A thin partition in a suction head gives 54 small ball valves their seats. When a ball is shut, a little air must still pass, about 0.13 L/min, so that a cup which seals late can recover.

- Balls: 1.5, steel, rising in 2 mm pockets, nine by six at 4.4 x 3.7 pitch about the centre.
- Room: a pocket of 39.6 x 27.6, corners R2. Sheet and two foam gaskets share 1.4 of height, and each gasket works at 0.55.
- Four M2 screws pass at (±15.5, ±11.5).
- Two 2 mm dowels at (6.6, 11.5) and (-6.6, -11.5) place it.
- Vacuum to -70 kPa; damp air at times.
- All valves must behave alike.
- Yearly need: 1,500.

The gaskets leave 0.3 mm for the sheet. Nickel silver of that thickness is stiff, does not rust and machines cleanly.

Each seat is a 0.8 hole. A ball can stand 0.25 off centre in its pocket, less than the hole's 0.4 radius, so it still finds the seat. At -60 kPa the air holds it there with 0.03 N, some 200 times its weight, until the head is vented or, over a cup that has sealed late, the notch has evened out the pressure.

The bleed is a notch, a 0.4 circle set 0.3 from the seat's centre. It reaches 0.1 past the edge and leaves a slit 0.06 high between ball and sheet, about 0.018 mm² in all. That passes roughly 0.13 L/min, to be tested.

So small a slit depends on where notch and seat lie. The laser cuts only the 39 x 27 outline and the screw holes. Seats, notches and the 2.03 dowel holes are then machined in one set-up, which keeps the 54 valves alike.

The model, in FreeCAD:

```python
"""Seat sheet."""

import math

import FreeCAD as App
import Part
from FreeCAD import Vector

SHEET = 0.3  # seat sheet
CUT_PLAY = 0.3  # a side, round seat sheet and gaskets
CUP_COLUMNS = 9
CUP_ROWS = 6  # rows in all
LAND_L = 39.4
LAND_W = 27.4
LAND_R = 2
LAND_PLAY = 0.1  # a side
VALVE_PITCH_X, VALVE_PITCH_Y = 4.4, 3.7  # closer than the cups, to clear the screws
SEAT_D = 0.8  # machined in one set-up with notches and dowel holes
BLEED_D, BLEED_OFFSET = 0.4, 0.3  # notch in each seat: a slit of 0.06 between ball and sheet, which bleeds 0.13 L/min
DOWEL_SEAT = 2.03  # reamed slip fit on the 2 mm dowels
SCREW_X, SCREW_Y = 15.5, 11.5
SCREW_CUT_CLEAR = 2.4


def grid(pitch_x, pitch_y):
    """One place for each cup, row by row."""
    return [((i - (CUP_COLUMNS - 1) / 2) * pitch_x, (j - (CUP_ROWS - 1) / 2) * pitch_y) for j in range(CUP_ROWS) for i in range(CUP_COLUMNS)]


VALVES = grid(VALVE_PITCH_X, VALVE_PITCH_Y)
SCREWS = [(i * SCREW_X, j * SCREW_Y) for i, j in ((-1, -1), (1, -1), (1, 1), (-1, 1))]
DOWELS = [(i * 1.5 * VALVE_PITCH_X, i * SCREW_Y) for i in (-1, 1)]
STACK_L, STACK_W = (size + 2 * (LAND_PLAY - CUT_PLAY) for size in (LAND_L, LAND_W))


def stack_outline(screw_hole, dowel_hole, thickness):
    """What seat sheet and gaskets share."""
    outline = Part.makeBox(STACK_L, STACK_W, thickness, Vector(-STACK_L / 2, -STACK_W / 2, 0))
    corners = [e for e in outline.Edges if e.BoundBox.XLength < 0.01 and e.BoundBox.YLength < 0.01]
    outline = outline.makeFillet(LAND_R, corners)
    holes = [Part.makeCylinder(screw_hole / 2, thickness, Vector(x, y, 0)) for x, y in SCREWS]
    holes += [Part.makeCylinder(dowel_hole / 2, thickness, Vector(x, y, 0)) for x, y in DOWELS]
    return outline.cut(holes)


def valve_seat():
    """Seat and its bleed notch, as one hole."""
    seat_r, bleed_r = SEAT_D / 2, BLEED_D / 2
    # where the notch meets the seat
    x = (seat_r**2 - bleed_r**2 + BLEED_OFFSET**2) / (2 * BLEED_OFFSET)
    y = math.sqrt(seat_r**2 - x**2)
    seat = Part.Arc(Vector(x, y, 0), Vector(-seat_r, 0, 0), Vector(x, -y, 0))
    bleed = Part.Arc(Vector(x, -y, 0), Vector(BLEED_OFFSET + bleed_r, 0, 0), Vector(x, y, 0))
    profile = Part.Wire([seat.toShape(), bleed.toShape()])
    return Part.Face(profile).extrude(Vector(0, 0, SHEET))


sheet = stack_outline(SCREW_CUT_CLEAR, DOWEL_SEAT, SHEET)
seat = valve_seat()
sheet = sheet.cut([seat.translated(Vector(x, y, 0)) for x, y in VALVES])

result = sheet
Part.show(result)
```
